Connect a servo arm to a control horn on a small drone's wing, in the open air. Datum: the arm's pivot hole, with the arm's mid-plane as zero across.

The arm is 2 mm thick with a 2.05 mm hole. A push-on keeper, 2.5 mm long with a 1.8 mm bore, sits inboard of it with 0.2 mm of play. The horn's pivot is 60.4 mm away at neutral. There a swivelling barrel, 6 mm across, clamps the rod by a set screw in a 2.05 mm cross hole, so that neutral can be adjusted. That hole lies 4.2 mm outboard of the arm's mid-plane. At full throw the inboard end dips into a slot in the foam, whose wall is 4.5 mm from the mid-plane.

The servo can push or pull 31 N at neutral, and 62 N with the elevon fully down, where its 0.5 N m acts on a lever of only 8 mm. Two are fitted to each aircraft, 1,000 a year.

One bent wire does the job: the short leg is the pivot in the arm, and the long one slides in the barrel. Stainless spring wire, 2 mm thick, fits both 2.05 mm holes and doesn't rust.

The leg is 8.2 mm long from the rod's centre line. The offset, half the arm, the play and the keeper use 7.9 mm of it, so it passes the keeper by 0.3 mm and still ends 0.5 mm short of the slot's wall. The bend's radius is 3 mm on the centre line. The leg is then straight from 3.0 mm, just before the arm's face at 3.2.

The long side is 68 mm, which leaves 4.6 mm beyond the barrel for setting neutral. The offset bends the wire: 62 x 4.2 / 0.785 = 332 MPa at full throw, low for spring steel. Over 60.4 mm it would buckle at about 400 N, some 6 times that load.

The part in CadQuery (millimetres):

```python
"""Pushrod. Its origin lies where the leg for the servo arm meets the rod."""

import math

import cadquery as cq

HORN_R = 24
SERVO_AT = (-60, 1)  # shaft from the hinge: aft along the chord, and up
ARM_R = 16
ROD_D = 2
ROD_BEND = 3
ROD_LEG = 8.2
ROD_TAIL = 8


def horn_pin(up):
    """The horn's pivot as seen from the servo's shaft, with the elevon so far up."""
    a = math.radians(up)
    return cq.Vector(0, -HORN_R * math.sin(a), HORN_R * math.cos(a)) - cq.Vector(0, *SERVO_AT)


ROD_L = (horn_pin(0) - cq.Vector(0, 0, ARM_R)).Length  # at neutral the servo's arm stands upright

path = (
    cq.Workplane("XY")
    .moveTo(-ROD_LEG, 0)
    .lineTo(-ROD_BEND, 0)
    .tangentArcPoint((0, ROD_BEND), relative=False)
    .lineTo(0, round(ROD_L) + ROD_TAIL)
    .wire()
)

result = cq.Workplane("YZ", origin=(-ROD_LEG, 0, 0)).circle(ROD_D / 2).sweep(path)
```
